We need the foot that carries a linear slide's rail on a machine frame. Two feet hold each slide; 1,000 a year.

Datum is the foot's centre, X along the rail. The rail lies on top. It is 45 mm wide and flat underneath, with two nut slots at 11 mm either side of centre. Their lips are 2 mm thick, and they hold M5 square nuts 4 mm thick. The frame below has four M5 threads, 52 mm along X by 57 mm across. Those screws must be reached from above with the rail in place.

A motor hangs beside the rail, down to 1.8 mm above the rail's underside, and its leads pass beneath. The rail must therefore stand at least 8 mm off the frame.

Load on one foot when the slide is bumped into its stop: 900 N down or 710 N up, and 920 N along the rail. That is 15 kg stopped from 700 mm/s within 4 mm by rubber bumpers, with its centre taken 100 mm above the frame and the feet 265 mm apart. Dry, dusty indoor air.

The foot is a spacer with two sets of screws: one set down into the frame, one set up into the rail. It is milled from 6061 flat bar and anodised.

At 10 mm thick it gives the leads their room and hides all the heads. Each counterbore is 6 mm deep for a 5 mm M5 head. Under the rail screws 4 mm remains; with the 2 mm lip and the 4 mm nut, a 10 mm screw just fills the nut.

The frame screws' 10 mm counterbores begin 23.5 mm from the centre line, 1 mm outside the rail, so a key goes straight down beside it. The outline of 66 × 71 mm leaves 2 mm of wall outside those counterbores, less two 0.5 mm chamfers.

The 920 N along the rail is held by friction. At 0.15 that would ask 3,070 N from each of two rail screws, plus 355 N against lifting. An M5 tightened to 4 N·m gives about 4,000 N, but scatter can take a quarter of that, so two screws could fall some 400 N short. The foot therefore has four: two in each slot, 24 mm apart along X. Each owes 1,710 N, which 3 N·m gives even after scatter.

The part in FreeCAD (millimetres):

```python
"""Foot plate."""

import FreeCAD as App
import Part
from FreeCAD import Vector

CLEAR = {3: 3.4, 4: 4.5, 5: 5.5}
LEAD_IN = 0.5
FOOT_L, FOOT_W, FOOT_T, FOOT_R = 66, 71, 10, 5
FOOT_HOLES = (52, 57)
FOOT_BORE_D, FOOT_BORE_DEPTH = 10, 6
BASE_SLOT_Y = 11
RAIL_SCREW_PITCH = 24  # two screws in each slot
UP, DOWN = Vector(0, 0, 1), Vector(0, 0, -1)


def grid(dx, dy, z):
    """The corners of a dx by dy rectangle about the origin, at height z."""
    return [Vector(x, y, z) for x in (-dx / 2, dx / 2) for y in (-dy / 2, dy / 2)]


def counterbore(shape, p, direction):
    """Cut a counterbored M5 clearance hole from p through the plate."""
    shape = shape.cut(Part.makeCylinder(FOOT_BORE_D / 2, FOOT_BORE_DEPTH, p, direction))
    return shape.cut(Part.makeCylinder(CLEAR[5] / 2, FOOT_T + 1, p, direction))


def lead_in(shape, p, d, size=LEAD_IN):
    """Cut the chamfered mouth of a bore that opens upwards at p."""
    return shape.cut(Part.makeCone(d / 2, d / 2 + size, size, p - UP * size, UP))


foot = Part.makeBox(FOOT_L, FOOT_W, FOOT_T, Vector(-FOOT_L / 2, -FOOT_W / 2, 0))
upright = [e for e in foot.Edges if abs(e.CenterOfMass.z - FOOT_T / 2) < 0.01]
foot = foot.makeFillet(FOOT_R, upright)
top = [e for e in foot.Edges if e.CenterOfMass.z > FOOT_T - 0.01]
foot = foot.makeChamfer(LEAD_IN, top)

for p in grid(*FOOT_HOLES, FOOT_T):
    foot = counterbore(foot, p, DOWN)
    foot = lead_in(foot, p, FOOT_BORE_D)
for p in grid(RAIL_SCREW_PITCH, 2 * BASE_SLOT_Y, 0):
    foot = counterbore(foot, p, UP)

result = foot.removeSplitter()
Part.show(result)
```
